Under a patient's lower legs a tilt table needs a smooth surface on two rails, whose tops lie 182 to 262 mm from the middle, with a 40 mm wide centre tube at the same height from y = 510 mm (y runs toward the head from the tilt axis). It must end between y = 9 and 770 and stay within 298 mm of the middle; from y = 712 a pad lies 8 mm above the rails' tops, and the foot unit's steel plate slides 7 mm below them, as far as y = 167; two thigh drives rise through it, 120 mm to each side, and need 50 mm each way from y = 470 to the head end. M6 points lie at x = ±248, y = 47; ±280.5, 161 and 701; ±250, 490; ±45, 230; and 0, 716, someone may lean on it anywhere with 300 N, it is disinfected daily, and 40 are made a year.

The foot half spans 364 mm between the rails with nothing to bear on. In 3 mm aluminium, 300 N in the middle gives about 47 MPa and 5 mm of sag. In 2 mm it would sag some 17 mm, and steel of the same thickness weighs nearly three times as much on a part that is lifted and tilted.

Those sums share the load over the foot half's full 388 mm. A hand at the middle of the free foot edge has less sheet to bear it: up to about 140 MPa and 14 mm of sag. Aluminium 5052-H32 yields at 160 MPa or more, so it springs back, but with the legs set short the edge comes to rest on the foot unit's plate.

The blank is 588 mm wide and 713 mm long. Two wells open toward the head for the drives. Between them a 54 mm wide spine has its walls folded down over the centre tube, with 4 mm of room on each side. The walls stiffen the narrow strip and screen it from the drives.

They begin only at y = 486. From the foot half to there the strip is flat and 36 mm wide for 92 mm, and in the bare sheet 300 N on it would give about 96 MPa with its ends held level, and some 150 MPa as the foot half sags. That is too near the yield, so a 36 x 6 mm aluminium bar is glued under the strip from y = 350 to 505, before painting. Sheet and bar together are 9 mm thick. Being stiffer, they take more of the load off the foot half, but even all 300 N on the bar's foot end, borne by the centre tube alone 160 mm away, gives only about 99 MPa.

At the foot edge of each well a flap is folded down by 35 degrees, so no bare edge faces the calf above it. Beside the flap 14 and 20 mm of the well's edge stay bare, so all edges are rounded before painting. All eleven holes are 6.6 mm. Laser and press brake make the whole part but for the glued bar, and paint seals it.

The model, in FreeCAD:

```python
"""Deck."""

import math

import FreeCAD as App
import Part
from FreeCAD import Vector

SIDE_X = 222
GUIDE_Y = (47, 200)
GUIDE_SCREW_X = 26
DECK_T = 3
DECK_Y = 12
DECK_STEP = 130
DECK_END = 725
DECK_X = (265, 294)
WELL_Y, WELL_X, SPINE_X, FLAP_ANGLE = 400, 198, 27, 35
SPINE_SCREW_Y = 716
BAR_X, BAR_Y, BAR_T = 18, (350, 505), 6  # glued under the flat strip between the wells
RIM_SCREW_X = 280.5
RIM_SCREW_Y = (161, 701)
CALF_Y = 230
CALF_SCREW_X = 45
BUCKLE_AT = (250, 490)
DECK_SCREWS = [(SIDE_X + GUIDE_SCREW_X, GUIDE_Y[0]), *[(RIM_SCREW_X, y) for y in RIM_SCREW_Y]]
X, Z = Vector(1, 0, 0), Vector(0, 0, 1)
SIDES = (-1, 1)


def drawn(path):
    """A face from rows of (start, middle, end) of arcs, joined by straight lines; a sharp corner is a row of one point."""
    edges = []
    for row, after in zip(path, path[1:] + path[:1]):
        if len(row) == 3:
            edges.append(Part.Arc(*row).toShape())
        if (row[-1] - after[0]).Length > 1e-6:
            edges.append(Part.LineSegment(row[-1], after[0]).toShape())
    return Part.Face(Part.Wire(edges))


def outline(*corners):
    """A polygon through (u, v) or, with a rounded corner, (u, v, radius)."""
    points, path = [Vector(c[0], c[1], 0) for c in corners], []
    for k, (corner, point) in enumerate(zip(corners, points)):
        if len(corner) < 3 or not corner[2]:
            path.append((point,))
            continue
        a, b = (points[k - 1] - point).normalize(), (points[(k + 1) % len(points)] - point).normalize()
        half = math.acos(a.dot(b)) / 2
        reach, rise = corner[2] / math.tan(half), corner[2] / math.sin(half) - corner[2]
        path.append((point + a * reach, point + (a + b).normalize() * rise, point + b * reach))
    return drawn(path)


def mirrored(*half):
    """An outline that is symmetric about u = 0, from its right half."""
    return outline(*half, *[(-c[0], *c[1:]) for c in reversed(half) if c[0]])


def strip(t, *corners):
    """The section of a bent sheet of thickness t, about a middle line through (u, v) or (u, v, inside radius)."""
    points = [Vector(c[0], c[1], 0) for c in corners]
    ways = [(b - a).normalize() for a, b in zip(points, points[1:])]
    faces = {1: [], -1: []}
    for corner, point, a, b in zip(corners, points, ways[:1] + ways, ways + ways[-1:]):
        mitre = Z.cross(a + b) * (1 / (1 + a.dot(b)))
        for hand, rows in faces.items():
            place = point + mitre * (hand * t / 2)
            rows.append((place.x, place.y, corner[2] + t * (a.cross(b).z * hand < 0) if len(corner) > 2 else 0))
    return outline(*faces[-1], *reversed(faces[1]))


def side(face, x0, x1):
    """Extrudes a (y, z) outline across the table."""
    face.Placement = App.Placement(Vector(x0, 0, 0), App.Rotation(Vector(1, 1, 1), 120))
    return face.extrude(Vector(x1 - x0, 0, 0))


def front(face, y0, y1):
    """Extrudes an (x, z) outline along the table."""
    face.Placement = App.Placement(Vector(0, y0, 0), App.Rotation(X, 90))
    return face.extrude(Vector(0, y1 - y0, 0))


def swung(point, angle, origin=(0, 0)):
    """A (y, z) point turned about x, and taken from origin."""
    c, s = math.cos(math.radians(angle)), math.sin(math.radians(angle))
    return (origin[0] + point[0] * c - point[1] * s, origin[1] + point[0] * s + point[1] * c)


wall_y, r = WELL_Y + 86, 4
deck = mirrored(
    (DECK_X[0], DECK_Y, 3), (DECK_X[0], DECK_STEP, 4), (DECK_X[1], DECK_STEP, 10), (DECK_X[1], DECK_END, 5),
    (174, DECK_END, 5), (174, 690, 10), (WELL_X, 630, 30), (WELL_X, WELL_Y - 6, 5),
    (178, WELL_Y - 6, 2), (178, WELL_Y), (32, WELL_Y), (32, WELL_Y - 6, 2),
    (SPINE_X - r - DECK_T - 2, WELL_Y - 6, 2), (SPINE_X - r - DECK_T - 2, wall_y),
    (SPINE_X - r - DECK_T, wall_y), (SPINE_X - r - DECK_T, DECK_END),
).extrude(Vector(0, 0, DECK_T))
spine = front(
    strip(
        DECK_T,
        (-SPINE_X + DECK_T / 2, -44), (-SPINE_X + DECK_T / 2, DECK_T / 2, r),
        (SPINE_X - DECK_T / 2, DECK_T / 2, r), (SPINE_X - DECK_T / 2, -44),
    ),
    wall_y, DECK_END,
)

flaps = []
holes = [Part.makeCylinder(6.6 / 2, DECK_T, Vector(0, SPINE_SCREW_Y, 0))]
for s in SIDES:
    bend = (WELL_Y + 4, DECK_T / 2)
    section = strip(DECK_T, (WELL_Y - 1, DECK_T / 2), (*bend, r), swung((74, 0), -FLAP_ANGLE, bend))
    flaps.append(side(section, *sorted((s * 32, s * 178))))
    for x, y in (*DECK_SCREWS, BUCKLE_AT, (CALF_SCREW_X, CALF_Y)):
        holes.append(Part.makeCylinder(6.6 / 2, DECK_T, Vector(s * x, y, 0)))

bar = Part.makeBox(2 * BAR_X, BAR_Y[1] - BAR_Y[0], BAR_T, Vector(-BAR_X, BAR_Y[0], -BAR_T))

result = deck.multiFuse([spine, *flaps, bar]).cut(holes).removeSplitter()
Part.show(result)
```
